A vacuum gripper needs a part that holds each suction cup, carries its air and supports its valve ball.

- Housing: a flat underside with a G1/8 thread 8.9 mm deep. Datum: this face, up into the housing.
- Valve: a 6 mm ball rests on this part and shuts on a seat when its centre is 12.1 mm up, after a 3 mm rise. Air must pass the resting ball.
- Cup: its rubber neck is 8 mm high, 20 outside, with an 11.4 bore. It lies against the housing and needs 15 to 20% squeeze to seal.
- Access is through the cup from its lip only, past waists of 19 mm bore, with a common 5 mm hexagon key.
- Load: 38 N pull from the cup at -60 kPa.
- 9,200 a year.

At 9,200 a year this is bar work: 6061-T6, turned, then broached and slotted. It is a hollow screw that goes in through the cup.

- The head is 18.5 mm, the most that passes a 19 mm waist with some play. It spreads the 38 N over the neck.
- The 12 mm stem is 6.6 mm long and stops on the housing. The neck is thus squeezed by 1.4 of 8 mm, 17.5%, however hard the screw is tightened.
- The thread ends 7.5 mm up. On the 5.1 mm bore the ball's centre then lies at 9.1, which leaves its 3 mm rise.
- Two crossed slots, 2.5 wide and 2 deep, let air out beside the resting ball.
- The socket is 5.05 mm across flats and 6 deep, for the 5 mm key.
- A relief of 8.4 mm under the thread lets the shoulder seat fully.

The part in CadQuery (millimetres):

```python
"""Cup nipple. Its head lies inside the cup, and the valve ball rests on its cross-slotted end."""

import math

import cadquery as cq

lead_in, mouth_break = 0.6, 0.3  # chamfers: on the thread's end; on the edge of the stem's shoulder
g18 = 9.73
neck_h = 8
neck_squeeze = 1.4
nipple_thread_l, nipple_bore = 7.5, 5.1  # 1.5 N m, with a dry thread lock that can't run onto the ball
nipple_relief_d, nipple_relief_w = 8.4, 1.3
stem_d, head_d, head_h, head_r = 12, 18.5, 2.5, 0.5
nipple_key, nipple_key_depth = 5.05, 6  # socket as in ISO 4762, for a 5 key to ISO 2936; reached through the cup
bypass_w, bypass_depth = 2.5, 2
stem_end = neck_squeeze - neck_h
nipple_end = stem_end - head_h

thread_r, relief_r = g18 / 2, nipple_relief_d / 2
top = cq.Workplane("XY", origin=(0, 0, nipple_thread_l))
bottom = cq.Workplane("XY", origin=(0, 0, nipple_end))

nipple = (
    cq.Workplane("XZ")
    .polyline([
        (0, nipple_thread_l), (thread_r - lead_in, nipple_thread_l), (thread_r, nipple_thread_l - lead_in), (thread_r, nipple_relief_w),
        (relief_r, nipple_relief_w), (relief_r, 0), (stem_d / 2 - mouth_break, 0), (stem_d / 2, -mouth_break), (stem_d / 2, stem_end),
        (head_d / 2, stem_end), (head_d / 2, nipple_end), (0, nipple_end),
    ])
    .close()
    .revolve(360, (0, 0, 0), (0, 1, 0))
    .edges(cq.selectors.RadiusNthSelector(-1))
    .fillet(head_r)
    .cut(bottom.circle(nipple_bore / 2).extrude(nipple_thread_l - nipple_end))
    .cut(bottom.polygon(6, nipple_key / math.cos(math.pi / 6)).extrude(nipple_key_depth))
    .cut(top.rect(stem_d, bypass_w).extrude(-bypass_depth))
    .cut(top.rect(bypass_w, stem_d).extrude(-bypass_depth))
)

result = nipple
```
